The control box of a desktop machine needs a lid over its mains wiring and circuit board. Datum: the middle of the front plate's back face; x right, y back, in mm.

The box is a folded tray, 132 wide outside and 310 long, with a 1.5 thick rear panel behind it. Four pillars end level with the tray's walls, with M4 threads at x ±56.5, y 24 and 296. The front plate stands 4.5 higher than the walls, so the lid butts against it.

The lid must have an earth connection of its own, for an M4 ring tag on the inside. The board fills the space from y 108 back, 18 below the lid. The lid has to come off for service, and users will rest things on it. 500 a year.

A flat lid is enough, since the tray's side walls and the pillars support it. It is laser-cut from 1.5 mm 5052-H32, its rim broken on both faces, and powder-coated.

It measures 133 x 311.5 mm. That overhangs each wall by 0.5 mm, to hide small errors in the folding, and covers the rear panel's edge. Four 4.5 mm holes meet the pillars.

Paint insulates, so the lid can't rely on its screws for earthing. A 4 mm hole at x -2, y 50 takes a pressed-in M4 stud, flush on top, with the metal around it masked from the powder. It sits ahead of the board, where the stud and its tag have free depth below.

The model, in build123d:

```python
"""Box lid. x and y are from the datum; z = 0 is the lid's underside, level with the top of the tray's walls."""

from build123d import *

CLEAR = {2: 2.4, 2.5: 2.9, 3: 3.4, 4: 4.5, 5: 5.5, 6: 6.6}  # clearance holes
SHEET = 1.5
BOX_W = 132
BOX_L = 310
STUD_HOLE = 4
PILLAR_X, PILLAR_Y = 56.5, (24, 114, 296)
LID_EARTH = (-2, 50)
UP = (0, 0, 1)
SIDES = (-1, 1)
PILLARS = [(s * PILLAR_X, y) for y in PILLAR_Y for s in SIDES]
LID_HOLES = PILLARS[:2] + PILLARS[4:]


def lid_outline():
    with BuildSketch() as outline:
        RectangleRounded(BOX_W + 1, BOX_L + SHEET, 1, align=(Align.CENTER, Align.MIN))
        with Locations(*LID_HOLES):
            Circle(CLEAR[4] / 2, mode=Mode.SUBTRACT)
        with Locations(LID_EARTH):  # a flush earth stud
            Circle(STUD_HOLE / 2, mode=Mode.SUBTRACT)
    return outline.sketch


outline = lid_outline()
with BuildPart() as lid:
    extrude(outline, amount=SHEET, dir=UP)

result = lid.part
```
